- Holds and frames a display on the inner side wall of a biosafety cabinet's work area.
- Datum: the display's centre, on the wall's inner face. The wall is 1.5 mm stainless sheet and has two 4.5 mm holes, 70 mm above and below the centre, reached from outside the work area.
- The display module is 72 mm wide, 116 mm high and 8.5 mm thick, and weighs 80 g. Its 4.3 in screen is upright, about 54 x 95 mm.
- The module's cable comes through a gland at the centre, whose thread stands 6.5 mm out of the wall.
- Splashes must run off it, and a cloth must pass over it without catching.
- Wiped with 70% ethanol, or with bleach and then rinsed. Exposed to ultraviolet disinfection while the cabinet is shut.
- One per cabinet, 2,000 a year.

Stacked from the wall, the gland's thread takes 6.5 mm, a gap for the cable 2.5, the module 8.5 and the front face 2.5. That makes the frame 20 mm deep.

I mould it in ABS as a hollow shell with 2.5 mm walls, open toward the wall. The window is 62 x 102 mm at the module, which is therefore bonded behind a rim 5 mm wide at the sides and 7 mm at top and bottom.

Two bosses take 4.2 mm tapping screws from outside the wall, so no screw head shows in the work area. Their holes narrow from 3.4 to 3.0 mm and stop 2 mm short of the front face.

The frame is 96 mm wide and comes to a blunt point at top and bottom. Its upper edges fall about 28 degrees to each side, so liquid does not stand there. Sides with 3 degrees of draft release from the mould, and a 4 mm radius round the front lets a cloth pass.

All four sides of the window slope at 45 degrees through the front face, from 62 x 102 mm at the module to 67 x 107 mm at the front. Square edges would stand 2.5 mm proud of the screen, so a cloth would catch on them and liquid would stand on the level sill.

If the frame only lay against the wall, splashes would creep in behind it, where no cloth reaches. So its 2.5 mm edge is set in a continuous bead of neutral-cure silicone when it is fitted, and what squeezes out is smoothed to a fillet all round. To change the display, the bead is cut and laid anew.

Bleach and ultraviolet light on ABS are to be tested.

The part in build123d (millimetres):

```python
"""Bezel."""

from build123d import *

RIGHT, LEFT = SIDES = 1, -1
DISPLAY_PITCH = 140
BEZEL_W = 96
BEZEL_H = 20


with BuildPart() as bezel:
    with BuildSketch() as outline:
        Polygon(*[(k * x, k * y) for k in SIDES for x, y in ((0, -90), (BEZEL_W / 2, -65), (BEZEL_W / 2, 65))])
        fillet(outline.vertices(), 8)
    extrude(amount=BEZEL_H, taper=3)
    fillet(bezel.edges().group_by(Axis.Z)[-1], 4)
    offset(amount=-2.5, openings=bezel.faces().sort_by(Axis.Z)[0])  # its open edge is set in silicone on the wall
    with BuildSketch(Plane.XY.offset(BEZEL_H)):
        Rectangle(67, 107)
    extrude(amount=-5, taper=45, mode=Mode.SUBTRACT)  # the window narrows to 62 x 102 at the back of the front face
    with GridLocations(0, DISPLAY_PITCH, 1, 2):
        Cone(4.3, 4.5, BEZEL_H - 2, align=(Align.CENTER, Align.CENTER, Align.MIN))
        Cone(1.7, 1.5, BEZEL_H - 2, align=(Align.CENTER, Align.CENTER, Align.MIN), mode=Mode.SUBTRACT)

result = bezel.part
```
